We need the piece that bites into the core of a hanging reel. Five of them share 250 kg, so each takes 0.5 kN downward and presses outward with about 1.5 kN. The cores are wound board, 150 to 152.4 mm in bore.

Each is mounted on a sliding shoe. Take the point midway between the two screw threads in the shoe's upright seat as datum; it lies 58.7 mm from the mandrel's centre line. The seat is 12 mm wide. It has two M5 threads 13 mm above and below the datum, 7.5 mm deep, and, centred on the datum, a cross groove 10 mm high and 2.5 mm deep, with 0.5 mm chamfers at its mouth.

The piece works through a round-ended window, 12 mm wide, in a sleeve of Ø148. With the shoe retracted, the window runs from 24 mm above the datum to 54 mm below. The shoe moves 25.5 mm down and 5.4 mm outward, and can overrun 1.1 mm upward. Retracted, nothing may stand out of the sleeve. Worn pieces are changed through the window. Quantity: 500 a year.

The teeth must stay sharp in abrasive board, so I mill the jaw from 42CrMo4 and harden it through to 50 HRC.

The window and travel allow about 22.9 mm above the datum and 28.5 mm below. I use 22 and 28, with round ends and a width of 11.6 mm. Less its two screw holes, the face has 418 mm², so 1.54 kN presses the board with 3.7 MPa.

At 15 mm thick, the face lies at radius 73.7. Its corners reach 73.93, just inside the sleeve's 74.

The teeth have 2.5 mm pitch and are 1 mm deep. Their steep sides face up, against a core that tries to slip down. The notches are straight and square, so one tilted cutter makes them.

A tenon 9.9 mm high enters the shoe's groove. It has 0.1 mm of play, less than the screws in their 5.5 mm holes, so it takes the downward load. The M5 heads sit 2 mm under the face.

The model, in FreeCAD:

```python
"""Jaw."""

from math import cos, radians, sin

import FreeCAD as App
import Part
from FreeCAD import Vector

ROOT_R = 0.5  # inside corners of hardened pieces
SLIDE_FIT = 0.4  # the jaw's play across the window
M5_CLEAR = 5.5
SLOT_W = 12
JAW_T = 15
JAW_W = SLOT_W - SLIDE_FIT
JAW_UP, JAW_DOWN = 22, 28
JAW_SCREW_PITCH, JAW_SINK_D, JAW_SEAT = 26, 9.2, 8
TOOTH_PITCH, TOOTH_LAND, TOOTH_RAKE = 2.5, 0.1, 30  # the steep side faces up, against the slipping core
TOOTH_START = 0.65  # land at the lower end
FIRST_TOOTH = TOOTH_START - JAW_DOWN
TEETH = int((JAW_UP - FIRST_TOOTH) / TOOTH_PITCH)
TENON_W, TENON_H, TENON_FIT = 10, 2, 0.1  # takes the load off the screws
NEAR = 0.001
TOOTH_GAP = TOOTH_PITCH - TOOTH_LAND
TOOTH_DEPTH = TOOTH_GAP * sin(radians(TOOTH_RAKE)) * cos(radians(TOOTH_RAKE))
TOOTH_ROOT = TOOTH_GAP * sin(radians(TOOTH_RAKE)) ** 2

r = JAW_W / 2
top, bottom = JAW_UP - r, r - JAW_DOWN
outline = Part.Wire([
    Part.LineSegment(Vector(0, r, bottom), Vector(0, r, top)).toShape(),
    Part.Arc(Vector(0, r, top), Vector(0, 0, JAW_UP), Vector(0, -r, top)).toShape(),
    Part.LineSegment(Vector(0, -r, top), Vector(0, -r, bottom)).toShape(),
    Part.Arc(Vector(0, -r, bottom), Vector(0, 0, -JAW_DOWN), Vector(0, r, bottom)).toShape(),
])
jaw = Part.Face(outline).extrude(Vector(JAW_T, 0, 0))

tenon_w = TENON_W - TENON_FIT
tenon = Part.makeBox(TENON_H, JAW_W, tenon_w, Vector(-TENON_H, -JAW_W / 2, -tenon_w / 2))
jaw = jaw.fuse(tenon).removeSplitter()
corners = [
    e for e in jaw.Edges
    if abs(e.CenterOfMass.x) < NEAR and abs(abs(e.CenterOfMass.z) - tenon_w / 2) < NEAR
]
jaw = jaw.makeFillet(ROOT_R, corners)

gaps = []
for k in range(TEETH):
    z = FIRST_TOOTH + k * TOOTH_PITCH
    profile = Part.makePolygon([
        Vector(JAW_T, -JAW_W, z),
        Vector(JAW_T, -JAW_W, z + TOOTH_GAP),
        Vector(JAW_T - TOOTH_DEPTH, -JAW_W, z + TOOTH_ROOT),
        Vector(JAW_T, -JAW_W, z),
    ])
    gaps.append(Part.Face(profile).extrude(Vector(0, 2 * JAW_W, 0)))
jaw = jaw.cut(gaps)

for z in (-JAW_SCREW_PITCH / 2, JAW_SCREW_PITCH / 2):
    hole = Part.makeCylinder(M5_CLEAR / 2, JAW_T + 2, Vector(-1, 0, z), Vector(1, 0, 0))
    sink = Part.makeCylinder(JAW_SINK_D / 2, JAW_T - JAW_SEAT + 1, Vector(JAW_SEAT, 0, z), Vector(1, 0, 0))
    jaw = jaw.cut(hole).cut(sink)
seats = [
    e for e in jaw.Edges
    if isinstance(e.Curve, Part.Circle)
    and abs(e.Curve.Radius - JAW_SINK_D / 2) < NEAR
    and abs(e.CenterOfMass.x - JAW_SEAT) < NEAR
]
jaw = jaw.makeFillet(ROOT_R, seats)

result = jaw
Part.show(result)
```
